Design the hot plate of a garment press. Its face must heat prints up to 340 × 260 mm evenly, within 15 K at 200 °C, and must not stick to transfers. Heat comes from a sheathed tube, 8 mm, 1,250 W, which the supplier bends to your path; both ends must come out of the back near the middle.

Fixings on the back, from the plate's centre, all on seats 14 mm above the face:
- M5 for spacers to the cover: (±174, ±133), (±30, 0), (±38, ±46).
- M4: cut-out (−102, 0), sensor (−58, 0), earth (−102, 48).

The cover's skirt is 383 × 303 mm inside and hangs to 7 mm above the face. An insulating mat lies on the 14 mm level. The six middle spacers bring down as much as 3,000 N. 4,000 a year.

Aluminium A380, die cast round the tube: the metal touches the sheath nearly all round, and ribs and bosses come free. The face is then PTFE coated.

At 380 × 290 mm the face leaves a border round the largest print and room to grow inside the skirt.

The tube makes six runs at 48 mm pitch, joined along both sides. The outer runs lie 25 mm from the long edges, where most heat is lost. The loop is open in the middle, where least is lost, and there its ends rise out of the back. The tube's axis is 7 mm above the face, leaving 3 mm of metal under it.

The plate is 5 mm thick, with a rim and three ribs that rise to 14 mm above the face. Humps cover the tube, with twenty windows where the die's saddles hold it during casting.

The plate can't leave a die of two plain halves. The last 12 mm of sheath at each end slopes over the plate, 4 to 9 mm clear of its back, and would trap the steel that forms the back there. So the die has a pair of loose steel jaws for each end, long enough to reach past the terminal. They close on the end from both sides, go in with the tube, come out with the casting and are then drawn off sideways. Each jaw reaches 10 mm sideways from the tube's axis. Drawn off by 5 mm, it clears the sheath's 4 mm radius, stays 1 mm short of the nearest boss and lifts out. The jaws are handled at every shot, so there is a second set, which takes the next tube meanwhile.

The bosses are cored, then tapped 8.5 mm deep, and stop short of the face. Each middle one carries about 500 N. Walls have 3° draft.

The part in FreeCAD (millimetres):

```python
"""Heating plate."""

import FreeCAD as App
import Part
from FreeCAD import Vector
from math import cos, radians, sin, tan

PLATEN_W, PLATEN_D = 380, 290
ATTACH_X = 30
ATTACH = [(-ATTACH_X, 0), (ATTACH_X, 0)]
SEAT_SCREWS = [(x, y) for x in (-38, 38) for y in (-46, 46)]
CORNERS = [(x, y) for x in (-174, 174) for y in (-133, 133)]
PLATE_R = 15
PLATE_T, RIB_H, RIB_T, RIB_X, PLATE_DRAFT, PLATE_TAP = 5, 14, 3, 80, 3, 8.5
TUBE_D = 8
TUBE_Z = 7
TUBE_PITCH = 48
TUBE_X = 168
TUBE_R = 22
HUMP_R = 8.5
END_X = 55
END_RISE = 25
END_CAST = 8
END_FREE = 12  # held in a pair of loose jaws in the die, as it overhangs the plate
SADDLE_W, SADDLE_X, SADDLE_Y = 4, (-130, -62, 62), (-50, 50)
CUT_OUT = (-102, 0)
SENSOR = (-58, 0)
EARTH = (-102, TUBE_PITCH)


def filleted(points, radius):
    """The edges of an open polyline, with its inner corners rounded."""
    edges, start = [], points[0]
    for before, corner, after in zip(points, points[1:], points[2:]):
        u, v = (before - corner).normalize(), (after - corner).normalize()
        half = u.getAngle(v) / 2
        p, q = corner + u * (radius / tan(half)), corner + v * (radius / tan(half))
        middle = corner + (u + v).normalize() * (radius / sin(half) - radius)
        edges += [Part.makeLine(start, p), Part.Arc(p, middle, q).toShape()]
        start = q
    return [*edges, Part.makeLine(start, points[-1])]


def tube_end(straight):
    """The right-hand end of the tube: it bends up out of the plate and runs on straight, toward the other."""
    a = radians(END_RISE)
    bend = TUBE_R * tan(a / 2)
    corner = Vector(END_X - bend, TUBE_PITCH / 2, TUBE_Z)
    return corner, corner + Vector(-cos(a), 0, sin(a)) * (bend + straight)


def tube_path(straight):
    """Six runs across the plate, joined along both sides; the loop is open in the middle, where least heat is lost."""
    a, b, c, inner = TUBE_PITCH / 2, 1.5 * TUBE_PITCH, 2.5 * TUBE_PITCH, TUBE_X - TUBE_PITCH
    half = [(inner, a), (inner, b), (-TUBE_X, b), (-TUBE_X, c), (TUBE_X, c)]
    corners = [*half, *[(x, -y) for x, y in half[::-1]], (-TUBE_X, -a), (-TUBE_X, a)]
    corner, tip = tube_end(straight)
    points = [tip, corner, *[Vector(x, y, TUBE_Z) for x, y in corners]]
    points += [Vector(-p.x, p.y, p.z) for p in (corner, tip)]
    return Part.Wire(filleted(points, TUBE_R))


def along_tube(section, straight):
    """A section swept along the tube, with its y up."""
    a = radians(END_RISE)
    turn = App.Rotation(Vector(0, 1, 0), Vector(sin(a), 0, cos(a)), Vector(cos(a), 0, -sin(a)))
    section.Placement = App.Placement(tube_end(straight)[1], turn)
    return tube_path(straight).makePipeShell([section], True, False)


SADDLES = [(x, TUBE_PITCH * (k - 2.5)) for k in range(6) for x in SADDLE_X]
SIDE_SADDLES = [(TUBE_X, y) for y in SADDLE_Y]


def tube_sheath():
    return along_tube(Part.Wire([Part.makeCircle(TUBE_D / 2)]), END_CAST + END_FREE)


PLATE_TAPS = {5: CORNERS + ATTACH + SEAT_SCREWS, 4: [CUT_OUT, SENSOR, EARTH]}


def rounded(width, depth, radius, z):
    x, y = width / 2 - radius, depth / 2 - radius
    arcs = [
        Part.makeCircle(radius, Vector(cx, cy, z), Vector(0, 0, 1), 90 * k, 90 * k + 90)
        for k, (cx, cy) in enumerate([(x, y), (-x, y), (-x, -y), (x, -y)])
    ]
    edges = []
    for arc, following in zip(arcs, arcs[1:] + arcs[:1]):
        edges += [arc, Part.makeLine(arc.Vertexes[-1].Point, following.Vertexes[0].Point)]
    return Part.Wire(edges)


def rounded_block(width, depth, radius, z, height, draft):
    """A block with rounded corners that narrows upward by the draft."""
    inset = height * tan(radians(draft))
    top = rounded(width - 2 * inset, depth - 2 * inset, radius - inset, z + height)
    return Part.makeLoft([rounded(width, depth, radius, z), top], True, True)


def bar(width, length, z, height, draft):
    """A bar along y whose long sides lean in by the draft."""
    foot, top = width / 2, width / 2 - height * tan(radians(draft))
    outline = [(-foot, z), (foot, z), (top, z + height), (-top, z + height), (-foot, z)]
    face = Part.Face(Part.makePolygon([Vector(x, -length / 2, h) for x, h in outline]))
    return face.extrude(Vector(0, length, 0))


def plate_casting():
    """Face down on z = 0; rim, ribs, tube humps and bosses on its back."""
    lean = tan(radians(PLATE_DRAFT))
    foot, top, top_y = HUMP_R + 1, HUMP_R - 1.5, PLATE_T + HUMP_R - TUBE_Z
    outline = [Vector(foot, -foot), Vector(top, top_y), Vector(-top, top_y), Vector(-foot, -foot)]
    hump = Part.Wire([*filleted(outline, 6), Part.makeLine(outline[-1], outline[0])])
    # windows left by the saddles that hold the tube in the die
    window = bar(SADDLE_W, 2 * HUMP_R + 2, TUBE_Z + 1, HUMP_R, -5)
    side_window = window.rotated(Vector(0, 0, 0), Vector(0, 0, 1), 90)
    windows = [window.translated(Vector(x, y, 0)) for x, y in SADDLES]
    windows += [side_window.translated(Vector(x, y, 0)) for x, y in SIDE_SADDLES]
    layer = Part.makeBox(
        PLATEN_W, PLATEN_D, RIB_H - PLATE_T + 1, Vector(-PLATEN_W / 2, -PLATEN_D / 2, PLATE_T - 1)
    )
    humps = along_tube(hump, END_CAST).common(layer).cut(windows)

    recess = rounded_block(PLATEN_W - 9, PLATEN_D - 9, PLATE_R - 4.5, PLATE_T, RIB_H, -PLATE_DRAFT)
    rib = bar(RIB_T + 1, PLATEN_D - 4, PLATE_T - 1, RIB_H - PLATE_T + 1, PLATE_DRAFT)
    ribs = [rib.translated(Vector(x, 0, 0)) for x in (-RIB_X, 0, RIB_X)]
    plate = rounded_block(PLATEN_W, PLATEN_D, PLATE_R, 0, RIB_H, PLATE_DRAFT).cut(recess)
    bosses = [
        Part.makeCone(thread + 0.2 + 10 * lean, thread + 0.2, 10, Vector(x, y, RIB_H - 10))
        for thread, places in PLATE_TAPS.items()
        for x, y in places
    ]
    plate = plate.multiFuse([humps, *ribs, *bosses]).removeSplitter()
    return plate.cut(tube_sheath())


plate = plate_casting()
holes = []
for thread, places in PLATE_TAPS.items():
    for x, y in places:
        for diameter, depth in ((thread, PLATE_TAP), (thread - 0.8, PLATE_TAP + 2)):
            holes.append(Part.makeCylinder(diameter / 2, depth, Vector(x, y, RIB_H - depth)))

result = plate.cut(holes)
Part.show(result)
```
